A robot's head is a white box made of a front and a rear shell. On each side we want a round ear that hides part of the joint between them. The same piece should fit left and right.

One tapping screw, 2.9 x 9.5 mm, holds it to the rear shell. Its head is 5.5 mm across and 2.4 mm high. Take the screw's axis as datum. The joint runs vertically, 6 mm in front of it. The side of the head is flat from 39 mm below to 36 mm above, and curves away beyond that with a 40 mm radius. Toward the back it is flat for 38 mm, then steps in by 3 mm.

Only light touches are expected. Parked vans reach 60 °C. 80 a year.

A disc with its screw in the middle fits both sides. It is 82 mm across, so it spans about 81 mm of the joint and, less what shows through two slots, hides about 64 mm. It overhangs the flat by a few millimetres; above and below, the gap stays within 0.4 mm.

The ear is printed flat in ABS, which withstands the heat of a van, then sanded and painted like the head. It is 4 mm thick. The face is dished by 1 mm inside a raised rim, which has a 1.5 mm chamfer on its outer edge.

The screw's head sits in a 6.4 mm recess that leaves 1.5 mm of plastic under it. With the head's 2.4 mm that makes 3.9 mm, so nothing stands proud.

Four upright slots of 9 x 2 mm surround the screw. They are symmetrical about it, so the ear looks the same on either side. Their two rows are 11 mm apart, which puts the front one right over the joint: each of its slots shows almost 9 mm of it. If that line is not to be seen, the rows must be 16 mm apart; the slots then clear the joint by 1 mm.

CAD program (FreeCAD, mm):

```python
"""Ear. A dished disc over the seam, with four upright slots round its screw.

Drawn lying flat, with the screw's axis as z: on the head, z points outward and x points up.
"""

import FreeCAD as App
import Part
from FreeCAD import Vector

EAR_D = 82
EAR_T = 4
EAR_SLOT = (9, 2)
EAR_SLOTS = (11, 24)


def lathe_section(outside, inside):
    """Half section of a turned piece, from its outer and inner contours as (radius, z), both with z rising."""
    points = [Vector(r, 0, z) for r, z in [*outside, *inside[::-1]]]
    return Part.Face(Part.makePolygon(points + points[:1]))


def slot(x, y, length, width, height):
    """Upright prism with round ends, centred on (x, y), its overall length along x."""
    a = (length - width) / 2
    b = width / 2
    wire = Part.Wire([
        Part.LineSegment(Vector(-a, -b, 0), Vector(a, -b, 0)).toShape(),
        Part.Arc(Vector(a, -b, 0), Vector(a + b, 0, 0), Vector(a, b, 0)).toShape(),
        Part.LineSegment(Vector(a, b, 0), Vector(-a, b, 0)).toShape(),
        Part.Arc(Vector(-a, b, 0), Vector(-a - b, 0, 0), Vector(-a, -b, 0)).toShape(),
    ])
    return Part.Face(wire).extrude(Vector(0, 0, height)).translated(Vector(x, y, 0))


EAR_SEAT = 1.5

r = EAR_D / 2
section = lathe_section([(r, 0), (r, EAR_T - 1.5), (r - 1.5, EAR_T), (r - 7, EAR_T), (r - 10, EAR_T - 1), (12, EAR_T - 1), (10, EAR_T)], [(1.6, 0), (1.6, EAR_SEAT), (3.2, EAR_SEAT), (3.2, EAR_T)])
# start the turn at 30 degrees, where a slot removes the seam of the inner cone
section = section.rotated(Vector(0, 0, 0), Vector(0, 0, 1), 30)
ear = Part.makeSolid(section.revolve(Vector(0, 0, 0), Vector(0, 0, 1), 360))

slots = [slot(x * EAR_SLOTS[1] / 2, y * EAR_SLOTS[0] / 2, *EAR_SLOT, EAR_T) for x in (-1, 1) for y in (-1, 1)]
ear = ear.cut(slots).removeSplitter()

result = ear
Part.show(result)
```
